Job: tie the right leg of an exoskeleton to its crossbar, and hold the buffer that stops the leg swinging inward.

Datum: the crossbar's axis above the leg; x outward, y forward, z up.
- Crossbar: 30 mm round, bonded in, from the inner side to x = 53.
- Leg pivot housing: flat top at z = -23, tapped M8 at x = 19 and 41, with a 6 mm dowel standing 6 mm proud at x = -9. The bolts come from above and also cross the bar.
- Buffer: urethane, 25 mm round, 20 long, its axis along x at y = 67, z = 0. Its free face is at x = 7, and it is pushed outward with up to 2.9 kN.
- Finger guard: two M3 screws at y = 45.5, z = ±9, on a face at x = 24.

Nothing may reach beyond x = 100. Indoor use; ten a year.

Bar, bolts and buffer load meet here, so one solid piece is simplest. I mill it from 6061: a 46 mm square body, 96 long, with an ear in front.

The bore is 30.2 mm, for a 0.1 mm glue line, and 92 deep, which closes the outer end with 4 mm. Below it 7.9 mm of metal remains, enough for the dowel's 6 mm. The bolt heads sink into 15 mm counterbores.

The ear is 16 mm thick, with a 3 mm deep seat that centres the buffer. The push acts 44 mm in front of the body: 2.9 kN × 44 mm = 128 N m. The root is about 42 mm high, so its modulus is 1,810 mm³ and the stress 71 MPa, a quarter of yield.

Two 9 mm holes lighten the lower corners. The front one stops short of the ear, so the root stays solid. The body's profile and the ear are cut from the two ends.

The part in FreeCAD (millimetres):

```python
"""Right hip block. Origin on the crossbar's axis, above the leg's line. The ear in front holds the adduction buffer."""

import math
import FreeCAD as App
import Part
from FreeCAD import Vector

LEG_X = 205
BAR_Y = -130
PITCH = {2.5: 0.45, 3: 0.5, 4: 0.7, 5: 0.8, 6: 1, 8: 1.25}
TAP_DRILL = {2.5: 2.05, 3: 2.5, 4: 3.3, 5: 4.2, 6: 5, 8: 6.8}
CLOSE = {4: 4.3, 5: 5.3, 8: 8.4}  # close clearance holes
BOND = 0.2  # play of a bonded tube: a glue line of 0.1
DRILL_POINT = 140
LEAD = 0.5  # lead-in of seats and spigots
GUARD_THREAD = (3, 7)
BUFFER = (10.5, 25, 20)
BUFFER_X = 7
BUFFER_Y = -63
BUFFER_SEAT, BUFFER_EAR = (25.5, 3), (15, 16)  # ear: radius, thickness
GUARD_SCREWS = (21.5, 9)
BAR_D = 30
BLOCK_X, BLOCK_W, BLOCK_R, BLOCK_BOLTS, BLOCK_DOWEL = (182, 278), 46, (18, 8), (19, 41), -9  # bolts and dowel from the leg's line
BLOCK_BORE = (BAR_D + BOND, 92)
BLOCK_SINK = (15, 4.5)
BLOCK_PIN = (6, 12)
BLOCK_HOLES, BLOCK_HOLES_DEEP = (9, 16), (85, 38)  # lighten the lower corners from the inner end, the front one up to the ear: diameter, offset
SIDES = (1, -1)
OUTWARD, UP, DOWN = Vector(1, 0, 0), Vector(0, 0, 1), Vector(0, 0, -1)  # ways to drill


def bore(shape, p, way, d, depth, lead=0):
    """Cuts a hole that starts at p and runs along way."""
    shape = shape.cut(Part.makeCylinder(d / 2, depth, p, way))
    if lead:
        shape = shape.cut(Part.makeCone(d / 2 + lead, d / 2, lead, p, way))
    return shape


def drilled(shape, p, way, d, depth):
    shape = bore(shape, p, way, d, depth)
    point = d / 2 / math.tan(math.radians(DRILL_POINT / 2))
    return shape.cut(Part.makeCone(d / 2, 0, point, p + way * depth, way))


def tap_drill_depth(m, depth):
    return round(depth + 2.2 * PITCH[m], 1)


def tapped(shape, p, way, m, depth):
    shape = drilled(shape, p, way, TAP_DRILL[m], tap_drill_depth(m, depth))
    return bore(shape, p, way, m, depth)


EAR_FACE, EAR_Y = BUFFER_X + BUFFER[2] - BUFFER_SEAT[1], BUFFER_Y - BAR_Y
GUARD_HOLES = [Vector(EAR_FACE, EAR_Y - GUARD_SCREWS[0], side * GUARD_SCREWS[1]) for side in SIDES]

inner, outer, half, (r, thick) = BLOCK_X[0] - LEG_X, BLOCK_X[1] - LEG_X, BLOCK_W / 2, BUFFER_EAR

block = Part.makeBox(outer - inner, BLOCK_W, BLOCK_W, Vector(inner, -half, -half))
for z, radius in zip((half, -half), BLOCK_R):
    corners = [e for e in block.Edges
               if abs(e.CenterOfMass.z - z) < 1e-3 and abs(e.BoundBox.XLength - (outer - inner)) < 1e-3]
    block = block.makeFillet(radius, corners)

outline = Part.makePolygon([
    Vector(EAR_FACE, EAR_Y, r),
    Vector(EAR_FACE, half - BLOCK_R[0], half),
    Vector(EAR_FACE, half - BLOCK_R[1], -half),
    Vector(EAR_FACE, EAR_Y, -r),
])
tip = Part.Arc(Vector(EAR_FACE, EAR_Y, -r), Vector(EAR_FACE, EAR_Y + r, 0), Vector(EAR_FACE, EAR_Y, r))
ear = Part.Face(Part.Wire(outline.Edges + [tip.toShape()])).extrude(Vector(thick, 0, 0))
block = block.fuse(ear).removeSplitter()

block = bore(block, Vector(EAR_FACE, EAR_Y, 0), OUTWARD, *BUFFER_SEAT)
for p in GUARD_HOLES:
    block = tapped(block, p, OUTWARD, *GUARD_THREAD)
block = bore(block, Vector(inner, 0, 0), OUTWARD, *BLOCK_BORE, LEAD)
for side, depth in zip((-1, 1), BLOCK_HOLES_DEEP):
    block = drilled(block, Vector(inner, side * BLOCK_HOLES[1], -BLOCK_HOLES[1]), OUTWARD, BLOCK_HOLES[0], depth)
for x in BLOCK_BOLTS:
    block = bore(block, Vector(x, 0, half), DOWN, CLOSE[8], BLOCK_W)
    block = bore(block, Vector(x, 0, half), DOWN, *BLOCK_SINK)
block = bore(block, Vector(BLOCK_DOWEL, 0, -half), UP, BLOCK_PIN[0] + 0.1, half)

result = block
Part.show(result)
```
